An emergency stop station hangs inside each side guard of a machine. It needs something firm to sit on, as people strike it in a hurry.

- The station is 68 × 68. Its back has two 4.5 mm holes: one 20 up and 27 to one side of its centre, the other 20 down and 27 to the other side.
- Above it runs the guard's stay, a steel bar 20 wide, whose underside is 45 above the station's centre. The plate is to be welded to that.
- The station must be screwed on from its front, with no nut behind.
- A blow on the button counts as 300 N, square to the plate at the station's centre.
- The guard is coated after welding.
- 120 a year.

Hanging from its top edge, the plate is a short cantilever: 300 N at 45 mm is 13.5 Nm. At 80 wide and 6 thick it sees 13,500 / (80 × 6² / 6) = 28 MPa, so it feels solid and barely moves.

The thickness also serves the screws. The station needs threads in the plate itself, and 6 mm gives an M4 one and a half diameters, so two tapped holes do without nuts.

It is 90 high, with the station's centre in its middle, so its upper edge meets the stay exactly. The width of 80 leaves 6 beside the station. S235 welds well to the stay. The shape is a plain laser-cut rectangle with two holes, tapped before welding and masked when the guard is powder-coated.

The part in CadQuery (millimetres):

```python
"""Stop plate. x is upright; the origin is the station's centre, on the face that the station sits on."""

import cadquery as cq

STOP_PLATE = (80, 90, 6)
STOP_BOX_SCREWS = ((-20, -27), (20, 27))

width, height, t = STOP_PLATE
result = (
    cq.Workplane("XY")
    .rect(height, width)
    .extrude(-t)
    .pushPoints(STOP_BOX_SCREWS)
    .circle(4 / 2)
    .cutBlind(-t)
)
```
